- Job: the visible top and sides of a delivery robot's deck, under the shelves. It sheds spills and hides the steel frame.
- Datum: the frame's centre, at the top of its rails.
- Rails: two, 25 mm wide and 694 mm long, centred 135 mm either side. They may be tapped.
- Frame floor: 438 x 700 mm, corner radius 69 mm, underside 26 mm down; to be covered at the sides.
- Through the cover, at each end: two 40 x 20 mm uprights at 60 mm either side and 322.5 mm along, and light leads with 10 x 6 mm plugs at 95 mm either side.
- Column sleeves, 230 x 38 mm, stand on the cover from 310 to 348 mm along and hide what they cover.
- A lidar looks out below: nothing lower than 34 mm under the datum. Outline within 500 x 740 mm.
- 600 a year.

A shallow tray of this size, 600 times a year, suits vacuum forming: one simple tool, then a router for the openings. The wall is 3 mm ABS. The sides lean 3° to leave the tool, and the upper edge has a 6 mm radius.

The lower edge measures 450 x 712 mm with 75 mm corners. At the frame's floor that still leaves about 2.6 mm inside at each side. The sides end 33 mm under the rail tops, just clear of the lidar's view.

The top lies on the rails and is held by four M4 screws, 330 mm along, outside the columns. At each end one window of 204 x 23 mm passes both uprights and both light leads. The column's sleeve covers it completely, so its routed edge is never seen.

The model, in CadQuery:

```python
"""Deck cover. z runs up from the ground under the robot; the brief's datum, the top of the rails, is at z = 271."""

from math import cos, radians
import cadquery as cq

FORM_DRAFT, FORM_WALL = 3, 3  # the walls lean so that they leave the forming tool
DECK_W, DECK_L, DECK_R, DECK_Z, DECK_TOP, DECK_EDGE_R = 450, 712, 75, 238, 274, 6
COVER_SCREW_Y = 330  # a black screw on each side of each column
COLUMN_Y = 310
COLUMN_WALL = 2.5
POST_X = 138
POST_FLATS = 19
RAIL = 25
LUG_X = POST_X + POST_FLATS / 2
RAIL_X = LUG_X - RAIL / 2  # the middle of a rail; its outer side is flush with the flats of the hexagonal posts that carry the frame
LED_DROP_X = 95
LED_DROP_D = 14
UPRIGHT_D = 20
UPRIGHT_Y = COLUMN_Y + COLUMN_WALL + UPRIGHT_D / 2
CLEAR = {3: 3.4, 4: 4.5, 5: 5.5, 6: 6.6, 8: 9, 12: 13.5}  # ISO 273 medium clearance holes


def grid(w, l, at=(0, 0)):
    """The four corners of a hole pattern."""
    return [(at[0] + s * w / 2, at[1] + t * l / 2) for s in (1, -1) for t in (1, -1)]


def rounded_rect(w, l, r):
    return cq.Sketch().rect(w, l).vertices().fillet(r).reset()


def deck_body(wall=0):
    inset = wall / cos(radians(FORM_DRAFT))
    return (
        cq.Workplane("XY", origin=(0, 0, DECK_Z))
        .placeSketch(rounded_rect(DECK_W - 2 * inset, DECK_L - 2 * inset, DECK_R - inset))
        .extrude(DECK_TOP - DECK_Z - wall, taper=FORM_DRAFT)
        .faces(">Z")
        .edges()
        .fillet(DECK_EDGE_R - wall)
    )


COVER_SCREWS = grid(2 * RAIL_X, 2 * COVER_SCREW_Y)
COLUMN_WINDOW, COLUMN_WINDOW_Y = (2 * LED_DROP_X + LED_DROP_D, UPRIGHT_D + 3, 3), UPRIGHT_Y + 0.5

cover = (
    deck_body()
    .cut(deck_body(FORM_WALL))
    .copyWorkplane(cq.Workplane("XY", origin=(0, 0, DECK_TOP)))
    .pushPoints([(0, COLUMN_WINDOW_Y), (0, -COLUMN_WINDOW_Y)])
    .placeSketch(rounded_rect(*COLUMN_WINDOW))
    .cutBlind(-FORM_WALL)
    .copyWorkplane(cq.Workplane("XY", origin=(0, 0, DECK_TOP)))
    .pushPoints(COVER_SCREWS)
    .circle(CLEAR[4] / 2)
    .cutBlind(-FORM_WALL)
)

result = cover
```
